An excavator's bucket linkage turns on 60 mm pins. This part is the hub between the two plates of each fork.

- The fork's inner faces are 240 mm apart.
- At each end it takes a bronze bush: 75 mm outside, 45 mm long below a flange 5 mm thick and 100 mm across. The flange runs against the fork with 0.5 mm play.
- It is built into pairs of plates; the widest pair measures 210 mm over its outer faces.
- Load: up to about 400 kN across the pin, swinging slowly, in mud.
- The plates move when they are joined, yet both bushes must end up in line.
- Number: 160 a year.

The length follows from the fork: 240 less two flanges of 5 and two gaps of 0.5 leaves 229 mm. That also lets the hub stand 9.5 mm out of the widest pair of plates, which gives room for a weld all round.

I turn it from S355, which welds to the plates without trouble. The outside is 120, so 22.5 mm of wall stays round each 75 mm bush seat. With the load shared, each bush sees 200 kN on 60 × 50 mm, or 67 MPa.

The bore is a plain 70 right through, which clears the pin by 5 mm all round. Only two short seats are bored out to 75, in one line after welding. They are 48 deep, 3 more than the bush needs, and a 1 mm chamfer leads each bush in.

Seats turned to 75 beforehand would leave no metal to bore true once the plates have moved. The 70 bore leaves 2.5 mm a side for that.

The model, in FreeCAD:

```python
"""Linkage boss."""

import FreeCAD as App
import Part
from FreeCAD import Vector

END_PLAY = 0.5
LEAD_IN = 1
BUSH_WALL = 7.5
BUSH_RIM = 5
BOSS_WALL = 5
THRUST = BUSH_RIM + END_PLAY
BOSS = 120
LINKAGE_GAP = 240


def sleeve(outer, bore, length):
    part = Part.makeCylinder(outer / 2, length).cut(Part.makeCylinder(bore / 2, length))
    rims = [e for e in part.Edges if isinstance(e.Curve, Part.Circle)]
    return part.makeChamfer(LEAD_IN, rims)


pin, length = 60, LINKAGE_GAP - 2 * THRUST
seat = pin + 2 * BUSH_WALL

# A plain bore under the seats' size: after welding, a seat 75 wide and 48 deep is bored in each end, in one line, and chamfered
result = sleeve(BOSS, seat - BOSS_WALL, length)
Part.show(result)
```
